Background: in each pole of a 630 A vacuum breaker, a clamp joins a flexible connector to the moving copper stem. The connector's half exists; the loose half that presses the stem into it is wanted.

Datum: the stem's axis and its lower end.

1. Stem: 22 mm round, with two flats 19 mm apart that face sideways.
2. Existing half: its flat face stands 3 mm behind the axis, with two M8 threads 16.5 mm to each side, at a height of 10.5 mm and 19 mm deep.
3. Screws are M8 × 45, put in from the front with conical washers 18 mm across.
4. Height available: 0 to 21.5 mm, with the stem's stroke and wear already taken off.
5. The clamp moves in a slot 56 mm wide.
6. It must stay tight through 10,000 operations and 25 kA for 3 s.
7. Quantity: 450 a year.

This half has one task, to squeeze the stem evenly, and little height to do it in. Square copper bar of 19.05 mm fits the 21.5 mm available, so only the length, the groove and two holes need cutting.

Copper expands more than the steel screws, but only by some 0.006 mm over the 25 mm from washer to thread when the joint warms by 50 K, so the grip rises slightly. The silver plating keeps the touching face from oxidising.

The block is 51 mm wide, which leaves 2.5 mm to each side of the slot. A groove of 11 mm radius, centred on the stem's axis, bears on the round face between the flats. The block's inner face stops 3 mm short of the axis. That leaves a 6 mm split between the halves, so the screws always pull on the stem and never close the blocks on each other.

The holes are 9 mm, on the M8 threads' 33 mm pitch. The flat front face is just high enough for the 18 mm washers.

The model, in FreeCAD:

```python
"""Stem clamp cap.

z = 0 is the block's underside, 1 mm above the stem's lower end. +Y points to the front.
"""

import FreeCAD as App
import Part
from FreeCAD import Vector

T19 = 19.05
CLEAR = {4: 4.5, 5: 5.5, 6: 6.6, 8: 9, 10: 11, 12: 13}  # holes for screws, ISO 273 medium, but fine for M12
STEM_D = 22
CLAMP_W, CLAMP_SPLIT, CLAMP_SCREW_X = 51, 3, 16.5
FAR = 1200

hole = CLEAR[8]

block = Part.makeBox(CLAMP_W, T19, T19, Vector(-CLAMP_W / 2, CLAMP_SPLIT, 0))
bore = Part.makeCylinder(STEM_D / 2, 2 * FAR, Vector(0, 0, -FAR))
holes = [
    Part.makeCylinder(hole / 2, 2 * FAR, Vector(x, -FAR, T19 / 2), Vector(0, 1, 0))
    for x in (-CLAMP_SCREW_X, CLAMP_SCREW_X)
]

result = block.cut([bore, *holes])
Part.show(result)
```
